Splayed legs spread when a drone lands. This bar ties a left and a right leg together, 188 mm above the skids.

At the bar's height the legs' axes are 260 mm to each side of the aircraft's middle. They are 28 mm tubes, leaning 17.5 degrees from upright. Two-part joints grip leg and bar; they will be bored to suit and have a level M4 bolt through the bar, 39.5 mm in from each leg's axis. A fore-and-aft brace meets the bar 128 mm left of the middle, in a tee located from above by a 4.2 mm tapping screw. The front bar also carries two small radars, clamped 40 and 120 mm right of the middle.

A hard landing on one leg pulls the bar with up to 664 N. Wet and dirty, 4,000 a year.

The pull is small. In an 18 × 1.5 mm tube, less its bolt holes, 664 N makes about 10 MPa, and 55 MPa where the M4 bolt bears. Strength would allow a thinner tube. The 1.5 mm wall is there for the brace's tapping screw, which needs about one full thread to hold, and for the clamps.

The bar is 478 mm long. Each end stops 21 mm short of the leg's axis, which leaves about 3.5 mm to the leaning tube, so the bar never rests on it and the joint carries the load.

It is drawn 6061-T6, sawn, drilled in a jig and anodised. Two level 4.5 mm holes lie 220 mm from the middle. One upright 3.3 mm pilot lies at 128 mm. The brace meets both bars at the same place, so one bar serves front and rear.

CAD program (build123d, mm):

```python
"""Crossbar, drawn along z from its right end at z = 0 to its left end. As fitted, x points forward and y down."""

from collections import namedtuple
from math import radians, tan
from build123d import *

BOTH = (1, -1)
X, Y, Z = Vector(1, 0, 0), Vector(0, 1, 0), Vector(0, 0, 1)
M4_CLEAR = 4.5
PILOT = 3.3
BEAM_Y = 151
BEAM_Z = 550
SPLAY = 17.5
LEG_D = 28
BAR_D = 18
GEAR_WALL = 1.5
BAR_Z, BRACE_Y = 205, 128
Tee = namedtuple("Tee", "run branch angle length floor reach")  # tube sizes, the angle between them, and the branch's depths
BAR_TEE = Tee(LEG_D, BAR_D, 90 + SPLAY, 50, 21, 52)
BAR_Y = BEAM_Y + (BEAM_Z - BAR_Z) * tan(radians(SPLAY))
BAR_L = 2 * (BAR_Y - BAR_TEE.floor)


def facing(at, axis, x=None):
    return Plane(origin=at, z_dir=axis) if x is None else Plane(origin=at, x_dir=x, z_dir=axis)


def rise(length, angle):
    return length * tan(radians(angle))


def polygon(points, plane=Plane.XY, radius=0):
    anticlockwise = sum(a[0] * b[1] - b[0] * a[1] for a, b in zip(points, points[1:] + points[:1])) > 0
    with BuildSketch(plane) as shape:
        Polygon(*(points if anticlockwise else points[::-1]), align=None)
        if radius:
            fillet(shape.vertices(), radius)
    return shape.sketch


def turn(points, plane=Plane.XY, mode=Mode.ADD):
    """Revolves a half section of (radius, height) points about the plane's normal."""
    revolve(polygon(points, facing(plane.origin, -plane.y_dir, plane.x_dir)), Axis(plane.origin, plane.z_dir), mode=mode)


def peg(at, axis, d, length, draft=0, mode=Mode.ADD):
    turn([(0, 0), (d / 2, 0), (d / 2 - rise(length, draft), length), (0, length)], facing(at, axis), mode)


def bore(at, axis, d, depth, draft=0):
    peg(at, axis, d, depth, draft, Mode.SUBTRACT)


def branch_screw(tee):
    return (tee.floor + tee.reach) / 2 + 3


BAR_HOLES = [(BAR_L / 2 + s * (BAR_Y - branch_screw(BAR_TEE)), X, M4_CLEAR) for s in BOTH] + [(BAR_L / 2 + BRACE_Y, Y, PILOT)]
d = BAR_D
length = BAR_L
holes = BAR_HOLES

with BuildPart() as tube:
    peg((0, 0, 0), Z, d, length)
    Hole(d / 2 - GEAR_WALL)
    for z, way, size in holes:
        bore(way * d + Z * z, -way, size, 2 * d)

result = tube.part
```
